Hold a stub antenna at the tail of a small quadcopter, above and behind the battery deck. There are no free screws, so it must be trapped by what is there.

Datum: midway between the two rear posts, on the lower deck. The posts are 3.5 mm thick, 12.8 mm apart and stand across the craft. The upper deck's underside is 16 mm up, and its tail edge lies 3.8 mm behind the posts. The mount goes on from above before that deck is fitted.

The antenna has a rubber-jacketed stem, 3.2 mm thick, of which 13 mm may be held. Its head is 16.6 mm across and starts 12.3 mm further up. Keep the head behind the deck's edge, because the battery may reach that far. A thin coax leaves the stem's lower end with a plug 2.2 mm across already fitted, and runs forward between the posts.

The antenna weighs 3 g; allow for a 50 g stop. We build 300 a year.

Two eyes slide over the posts, with 3.7 mm bores on 3.5 mm posts. A leg reaches 11.3 mm down to the lower deck and holds the eyes 0.2 mm below the upper one. Once that deck is on, the mount can move up or down by no more than 0.2 mm.

The tube, 6.4 mm thick, leans 24 degrees aft. It passes the deck's edge with about 0.8 mm to spare and sets the antenna's head almost 7 mm behind it.

The tube's mouth is bored to 3.0 mm and slit for 9 mm, so it springs open and grips the 3.2 mm stem. At 13 mm depth the bore changes to a 2.6 mm square: the plug passes, the stem stops on the flats. The coax then runs forward beside the narrow leg.

A 50 g stop puts 1.5 N on the antenna, about 21 mm above the eyes, which bends the tube with less than 2 MPa. It is printed in PETG on its front face, so the layers run along leg and tube and are not pulled apart.

CAD program (FreeCAD, mm):

```python
"""Antenna mount. Its origin lies between the rear standoffs, level with the eyes' undersides."""

import FreeCAD as App
import Part
from FreeCAD import Vector

BUTTON_H = 1.1
GUARD_FLOOR = 1.2
BOTTOM_T = 3.0
POST_D = 3.5
STANDOFF_L = 16.0
BELLY = BUTTON_H + GUARD_FLOOR  # height of the lower deck's underside above the ground
DECK = BELLY + BOTTOM_T
CEILING = DECK + STANDOFF_L
REAR_STANDOFF = (44.8, 6.4)
ANTENNA_LEAN, TUBE_MOUTH = 24, (57.3, 31.1)
MOUNT_H, MOUNT_EYE, MOUNT_TUBE, MOUNT_SLIT, SLIT_L = 4.5, 6.0, 6.4, 0.6, 9.0
MOUNT_PLAY, MOUNT_LEG = 0.2, (4.0, 3.6)  # the eyes slide over the rear standoffs, and a leg holds them up under the top plate
MOUNT_Z = CEILING - MOUNT_PLAY - MOUNT_H
STEM_SQUEEZE, STEM_GRIP = 0.2, 6.0  # the tube's slit mouth grips the stem's jacket
FEED_HOLE, FEED_HOLE_R, FEED_HOLE_L = 2.6, 0.4, 6.0  # square, with a corner toward the slit: the coax's U.FL plug passes, and the stem stops on the four flats
STEM_D = 3.2
STEM_END = -13.0


def pair(point):
    return [(point[0], -point[1]), point]


def turned(profile):
    """A solid of revolution about Z, from points (radius, z)."""
    points = [Vector(r, 0, z) for r, z in profile]
    face = Part.Face(Part.makePolygon(points + points[:1]))
    return face.revolve(Vector(0, 0, 0), Vector(0, 0, 1), 360)


def rounded_box(length, width, height, radius):
    """A box centred on Z that stands on the XY plane, with its upright edges rounded."""
    box = Part.makeBox(length, width, height, Vector(-length / 2, -width / 2, 0))
    upright = [e for e in box.Edges if abs(e.CenterOfMass.z - height / 2) < 1e-4]
    return box.makeFillet(radius, upright)


mouth = App.Placement(
    Vector(TUBE_MOUTH[0] - REAR_STANDOFF[0], 0, TUBE_MOUTH[1] - MOUNT_Z),
    App.Rotation(Vector(0, 1, 0), ANTENNA_LEAN) * App.Rotation(Vector(0, 0, 1), -90),
).toMatrix()
grip, guide = (STEM_D - STEM_SQUEEZE) / 2, (STEM_D + MOUNT_PLAY) / 2

# Plate with the two eyes
r, y = MOUNT_EYE / 2, REAR_STANDOFF[1]
outline = Part.Wire([
    Part.LineSegment(Vector(r, -y, 0), Vector(r, y, 0)).toShape(),
    Part.Arc(Vector(r, y, 0), Vector(0, y + r, 0), Vector(-r, y, 0)).toShape(),
    Part.LineSegment(Vector(-r, y, 0), Vector(-r, -y, 0)).toShape(),
    Part.Arc(Vector(-r, -y, 0), Vector(0, -y - r, 0), Vector(r, -y, 0)).toShape(),
])
eyes = Part.Face(outline).extrude(Vector(0, 0, MOUNT_H))
web = Part.Face(Part.makePolygon([
    Vector(1, -6, 0), Vector(8, -2.8, 0), Vector(8, 2.8, 0), Vector(1, 6, 0), Vector(1, -6, 0),
])).extrude(Vector(0, 0, MOUNT_H))
plate = eyes.fuse(web).removeSplitter()

# Leaning tube, cut off level with the plate's underside
tube = Part.makeCylinder(MOUNT_TUBE / 2, 24, Vector(0, 0, -24)).transformed(mouth)
tube = tube.cut(Part.makeBox(60, 60, 30, Vector(-30, -30, -30)))
mount = plate.fuse(tube).removeSplitter()

# Stem bore, slit and feed hole
bore = turned([(0, 0), (guide + 0.1, 0), (grip, -1), (grip, -STEM_GRIP), (guide, -STEM_GRIP - 1), (guide, STEM_END), (0, STEM_END)])
slit = Part.makeBox(MOUNT_TUBE, MOUNT_SLIT, SLIT_L, Vector(0, -MOUNT_SLIT / 2, -SLIT_L))
feed = rounded_box(FEED_HOLE, FEED_HOLE, FEED_HOLE_L, FEED_HOLE_R)
feed.rotate(Vector(0, 0, 0), Vector(0, 0, 1), 45)
feed.translate(Vector(0, 0, STEM_END - FEED_HOLE_L))
for tool in (bore, slit, feed):
    mount = mount.cut(tool.transformed(mouth))

# Standoff holes, chamfered at the underside
for hx, hy in pair((0, REAR_STANDOFF[1])):
    mount = mount.cut(Part.makeCylinder((POST_D + MOUNT_PLAY) / 2, MOUNT_H + 2, Vector(hx, hy, -1)))
mount = mount.removeSplitter()
rims = [
    e for e in mount.Edges
    if isinstance(e.Curve, Part.Circle) and abs(e.CenterOfMass.z) < 1e-4 and e.Curve.Radius < MOUNT_EYE / 2 - 0.5
]
mount = mount.makeChamfer(0.3, rims)

# Leg
leg = rounded_box(*MOUNT_LEG, MOUNT_Z - DECK, 1)
leg.translate(Vector((MOUNT_LEG[0] - MOUNT_EYE) / 2, 0, DECK - MOUNT_Z))
mount = mount.fuse(leg).removeSplitter()

result = mount
Part.show(result)
```
